An acid valve cabinet has two float switches in its sump and two sensors behind its door latches. One design of holder should carry any of the four from a side wall.

1. Sensors: M8 thread, each clamped by hexagons 13 mm across flats. The axis lies 26 mm from the wall's inner face. None weighs more than 20 g.
2. Wall: polypropylene, with a seat 3 mm deep, 6.2 mm wide and at least 26 mm long for each holder.
3. Float switches hang upright, 52 mm apart along the wall, with floats of 22 mm diameter in a narrow well. Each must come out for service by moving sideways to the midpoint between the two holders and then straight up, with its cable attached.
4. Latch sensors are adjusted along their axis.
5. The door opening begins 47 mm from the wall and must stay clear.
6. Acid vapour and splashes, 15 to 40 °C.
7. 160 a year.

The float switches decide the shape. A closed hole would mean threading cable and stem through it above a narrow well. I use a slot, 8.4 mm wide for the M8 thread and open at one long edge. With its nut loosened the switch slides out sideways.

The bracket is 26 mm wide. Two of them 52 mm apart, slots facing each other, leave 26 mm between them, and the 22 mm float lifts through with 2 mm to spare on each side.

The slot's round end is centred on the bracket's centreline, 26 mm from the wall. The nuts clamp on the flat faces round it, and a latch sensor is set along its axis by a nut on each side. The bracket stands 38 mm out of the wall, which keeps the door opening free.

It is routed from 6 mm polypropylene sheet. A further 3 mm of its length sits in the wall's seat, which holds it square while it is welded. With sensors this light, the sheet needs no rib.

The model, in OpenSCAD:

```openscad
// Sensor bracket. The origin lies on the sensor's axis; the wall's inner face is at x = 26, and what lies beyond sits in its seat.

$fn = 96;

DADO = 3;
BRACKET_L = 38;
BRACKET_W = 26;
BRACKET_T = 6;
BRACKET_SLOT_AT = 26;
SENSOR_THREAD = 8;
CORNER_R = 3;

module outline() {
    x_max = BRACKET_SLOT_AT + DADO;
    x_min = x_max - (BRACKET_L + DADO);

    difference() {
        // plate, rounded at the two low-x corners
        hull() {
            for (side = [-1, 1])
                translate([x_min + CORNER_R, side * (BRACKET_W / 2 - CORNER_R)])
                    circle(r = CORNER_R);
            translate([x_min + CORNER_R, -BRACKET_W / 2])
                square([BRACKET_L + DADO - CORNER_R, BRACKET_W]);
        }

        // sensor slot, open at the +y edge
        hull()
            for (y = [0, BRACKET_W])
                translate([0, y])
                    circle(d = SENSOR_THREAD + 0.4);
    }
}

linear_extrude(height = BRACKET_T)
    outline();
```
